An energy chain 21 mm wide feeds a carriage that runs along a gantry beam, and its lower run needs something to lie on behind the beam, 5 times a year. Along the beam from its middle, the chain's fixed end has M3 holes at -21 and -13 mm, and its run lies flat as far as 333 mm when the carriage is at the far stop. Support is offered at one level by two spacer posts with M3 threads at 18 and 38 mm and by the flat top of a bracket from 192 to 240 mm; chain and leads weigh up to 2 N, the chain slides over whatever holds the support down, and the whole moves up and down with the beam.

The chain wants a straight, smooth strip, and a flat bar is already that. I saw 19 x 3 mm aluminium to 377 mm, drill it and anodise it.

It runs from -32 to 345 mm, so it carries the fixed end's bracket at one end and reaches 12 mm past the flat run at the other. It is slightly narrower than the chain, which does no harm, since the chain is fixed at its end and lies across the full bar.

Two M3 holes over the posts are countersunk, because the chain passes over them and would catch on a raised head. The two holes for the chain's end are plain. Farther out the bar simply lies on the bracket.

That leaves 105 mm overhanging. With 202 mm from the bracket's outer edge back to the nearer post, even all 2 N at the tip would bend it by only 2 x 105² x (202 + 105) / (3 x 69,000 x 43) = 0.76 mm.

The model, in build123d:

```python
"""Chain tray. It stands on two posts, and farther along it lies on the flat top of a bracket."""

from build123d import *

INCH = 25.4
CLEAR = {2.5: 2.9, 3: 3.4, 4: 4.5, 5: 5.5, 6: 6.6}
SUNK_HEAD = 2.24  # ISO 10642 head over thread diameter
BAR = 20
ROPE_Y = 18
ROPE_SCREWS = (ROPE_Y, ROPE_Y + BAR)
CHAIN_HOLES = (5, 13)
TRAVERSE_CHAIN_Y = -8
TRAY = (3 / 4 * INCH, 3)
TRAY_Y = (-32, 345)
BELOW = (Align.CENTER, Align.CENTER, Align.MAX)


def bore(d, depth):
    Cylinder(d / 2, depth, align=BELOW, mode=Mode.SUBTRACT)


def countersunk(d, depth, sink=0, head=SUNK_HEAD):
    bore(CLEAR[d], depth)
    radius = head * d / 2 + sink
    Cone(0, radius, radius, align=BELOW, mode=Mode.SUBTRACT)


TRAY_HOLES = [TRAVERSE_CHAIN_Y - y for y in CHAIN_HOLES]

with BuildPart() as tray:
    with Locations((0, TRAY_Y[0], 0)):
        Box(TRAY[0], TRAY_Y[1] - TRAY_Y[0], TRAY[1], align=(Align.CENTER, Align.MIN, Align.MIN))
    with Locations(*[(0, y, TRAY[1]) for y in ROPE_SCREWS]):
        countersunk(3, TRAY[1])
    with Locations(*[(0, y, TRAY[1]) for y in TRAY_HOLES]):
        bore(CLEAR[3], TRAY[1])

result = tray.part
```
